This part holds a gear motor, and the output shaft in front of it, in line with the shaft seals of a watertight box. Take the gearbox's front face as zero and measure along the shaft.

The gearbox is 36 mm across, with a centring pilot of 22 × 2.5 mm and four M3 threads on a 28 mm circle. A 16 mm coupling turns between 6 and 28.7 mm, and its set screw at 12 mm must be reached from below. Two ball bearings, 8 × 16 × 5 mm, start at 29.5 and 42.5 mm. The box offers a 20.6 mm bore from 37 mm on, with the first seal at 48 mm, and two bosses for 3.5 × 13 mm tapping screws at 17.5 mm, 14.5 mm to each side and 19.5 mm below the axis. A gear at 75 mm pushes sideways with 100 N, and the motor twists with up to 1.9 N m. It stays dry. 40,000 a year.

The overhung gear is what loads this part. With bearing centres at 32 and 45 mm, 100 N at 75 mm gives 330 N on the outer bearing and 230 N on the inner. Their seats must stay round and in line, so both are in one moulding of PBT with 30% glass, which is stiff and keeps its size.

The tube ends in a nose that enters the box's bore. It is 20.5 mm at its root, with 0.1 mm of play, and its draft takes it to 20.26 mm at the tip, with 0.34 mm. That bore, not the screws, sets the shaft's position at the seals. The bearing seats are 0.08 mm under size, with a shoulder between them.

At the other end a 4.4 mm flange takes the gearbox's pilot and its four screws. A 3 mm foot stands on the two bosses, where 1.9 N m over 29 mm is 66 N a screw. The gear's 100 N, levered over the mouth of the bore at 37 mm, can lift the foot with 100 × 38 / 19.5 = 195 N, or 97 N more a screw. Together that is 163 N, still little for a 3.5 mm screw driven 10 mm deep. Two ribs and a gusset tie flange, foot and tube together, and a 7 mm hole through the foot reaches the set screw.

The part in FreeCAD (millimetres):

```python
"""Motor mount. One moulding centres the gearbox, both bearings of the output shaft, and itself in the box; its foot stands at -Y.
Z runs along the shaft, and the gearbox's front face lies at z = 75, so every place along the shaft is 75 more than in the brief.
Names that end in _X give such places."""

import FreeCAD as App
import Part
from FreeCAD import Vector
from math import cos, radians, sin, tan

SIDES = (1, -1)
WALL = 2.5
DRAFT = 1
FINE_DRAFT = 0.6
CORNER_R = WALL / 2
CLEAR_D = 3.9
SMALL_CLEAR_D = 3.2
LAND, GRIP = 2.8, 0.08  # straight length of a moulded seat, and its interference
OUTPUT_BEARING = (8, 16, 5)
COUPLING_D = 16
SET_SCREW_X = 87
MOTOR_FACE_X, MOTOR_PCD, MOTOR_PILOT, MOTOR_SCREW_SEAT = 75, 28, (22, 2.5), 5.8
MOUNT_R, MOUNT_FLANGE, MOUNT_DROP, MOUNT_FOOT, MOUNT_FOOT_END = 18.5, 4.4, 19.5, 3, 98
MOUNT_HOLES = (92.5, 14.5)  # z along the shaft, and distance to each side of it
MOUNT_NOSE_D = 20.5
MOUNT_NOSE_X = (111, 122.5)
OUTPUT_BEARING_X = (104.5, MOUNT_NOSE_X[1] - OUTPUT_BEARING[2])


def lean(height, draft=DRAFT):
    return abs(height) * tan(radians(draft))


def polygon(*points):
    """Closed wire through the points."""
    return Part.makePolygon([Vector(*p) for p in points + points[:1]])


def turned(*points):
    """Half section (radius, z), revolved about Z."""
    section = Part.Face(polygon(*[(r, 0, z) for r, z in points]))
    return section.revolve(Vector(0, 0, 0), Vector(0, 0, 1), 360)


def rib(x, front, rear, root, tip, thick=1.4):
    """Drafted rib along Y from front to rear, of that thickness at its tip."""
    def outline(by, z):
        half = thick / 2 + by
        return polygon((x - half, front - by, z), (x + half, front - by, z), (x + half, rear + by, z), (x - half, rear + by, z))

    return Part.makeLoft([outline(lean(tip - root, FINE_DRAFT), root), outline(0, tip)], True, True)


def across(wire, half=MOUNT_R + 2):
    """A side view in the YZ plane, drawn out along X to both sides."""
    return Part.Face(wire).translated(Vector(-half, 0, 0)).extrude(Vector(2 * half, 0, 0))


def mount_holes():
    """Holes up through the mount's foot: two for its screws, and one on through the tube for the coupling's set screw."""
    up = Vector(0, 1, 0)
    start = -MOUNT_DROP - 1
    return [*(Part.makeCylinder(CLEAR_D / 2, MOUNT_FOOT + 2, Vector(s * MOUNT_HOLES[1], start, MOUNT_HOLES[0]), up) for s in SIDES),
            Part.makeCylinder(7 / 2, -7 - start, Vector(0, start, SET_SCREW_X), up)]


face, back, (nose_in, nose_out), (inner, outer) = MOTOR_FACE_X, MOTOR_FACE_X + MOUNT_FLANGE, MOUNT_NOSE_X, OUTPUT_BEARING_X
nose, grip, room, shoulder = MOUNT_NOSE_D / 2, (OUTPUT_BEARING[1] - GRIP) / 2, COUPLING_D / 2 + 0.5, OUTPUT_BEARING[1] / 2 - 1.2
recess, floor, foot = (MOTOR_PILOT[0] + 0.1) / 2, face + MOTOR_PILOT[1] + 0.2, -MOUNT_DROP
tip, inner_end = nose - lean(nose_out - nose_in, FINE_DRAFT), inner + OUTPUT_BEARING[2]
mouth = grip + lean(OUTPUT_BEARING[2] - LAND, FINE_DRAFT)
screws = [(MOTOR_PCD / 2 * cos(radians(a)), MOTOR_PCD / 2 * sin(radians(a))) for a in (45, 135, 225, 315)]

# flange
arc = Part.Arc(Vector(MOUNT_R, 0, face), Vector(0, MOUNT_R, face), Vector(-MOUNT_R, 0, face)).toShape()
sides = Part.makePolygon([Vector(-MOUNT_R, 0, face), Vector(-MOUNT_R, foot, face), Vector(MOUNT_R, foot, face), Vector(MOUNT_R, 0, face)])
mount = Part.Face(Part.Wire([arc] + sides.Edges)).extrude(Vector(0, 0, MOUNT_FLANGE))
mount = mount.cut([Part.makeCylinder(SMALL_CLEAR_D / 2, MOUNT_FLANGE + 2, Vector(x, y, face - 1)) for x, y in screws])

# tube
mount = mount.fuse(turned((0, back), (11, back), (nose + 0.4, nose_in - 0.5), (nose, nose_in), (tip, nose_out - 0.6),
                          (tip - 0.6, nose_out), (0, nose_out))).removeSplitter()
mount = mount.makeFillet(CORNER_R, [e for e in mount.Edges if isinstance(e.Curve, Part.Circle) and abs(e.Curve.Radius - 11) < 0.01])

# flat seats for the screws' heads
seat = MOTOR_SCREW_SEAT / 2
mount = mount.cut([Part.makeCone(seat, seat + lean(2), 2, Vector(x, y, back)) for x, y in screws])

# foot, with a rounded corner at its heel
taper = lean(MOUNT_FOOT_END - back, FINE_DRAFT)
heel = foot + MOUNT_FOOT + taper
centre_y, centre_z = heel + CORNER_R / tan(radians(45 + FINE_DRAFT / 2)), back + CORNER_R
start, middle, end = [Vector(0, centre_y + CORNER_R * cos(radians(a)), centre_z + CORNER_R * sin(radians(a)))
                      for a in (270, 225 + FINE_DRAFT / 2, 180 + FINE_DRAFT)]
outline = Part.makePolygon([end, Vector(0, foot + MOUNT_FOOT, MOUNT_FOOT_END), Vector(0, foot, MOUNT_FOOT_END), Vector(0, foot, back), start])
side_view = across(Part.Wire([Part.Arc(start, middle, end).toShape()] + outline.Edges))
front_view = Part.Face(polygon((-MOUNT_R, foot, back), (MOUNT_R, foot, back), (MOUNT_R - taper, foot, MOUNT_FOOT_END),
                               (taper - MOUNT_R, foot, MOUNT_FOOT_END))).extrude(Vector(0, MOUNT_DROP, 0))
mount = mount.fuse(side_view.common(front_view)).removeSplitter()

# ribs to the foot, and a gusset whose edge climbs to the tube
ribs = [rib(s * 5.5, foot + 1, -8, back, MOUNT_FOOT_END, 1.5) for s in SIDES]
gusset = rib(0, 10, MOUNT_R - 1, back, MOUNT_FOOT_END, 1.3).common(
    across(polygon((0, MOUNT_R - 1, back), (0, MOUNT_R - 1, back + 1), (0, 10, MOUNT_FOOT_END), (0, 8, MOUNT_FOOT_END), (0, 8, back))))
mount = mount.fuse(ribs + [gusset]).removeSplitter()

# recess for the gearbox, room for the coupling, and seats for the bearings
mount = mount.cut(turned((0, face), (recess, face), (recess, floor), (room + 0.28, floor), (room, inner - 0.5), (mouth, inner),
                         (grip, inner_end - LAND), (grip, inner_end), (shoulder + 0.1, inner_end), (shoulder, outer), (grip, outer),
                         (grip, outer + LAND), (mouth, nose_out - 0.4), (mouth + 0.4, nose_out), (0, nose_out)))
mount = mount.cut(mount_holes()).removeSplitter()

result = mount
Part.show(result)
```
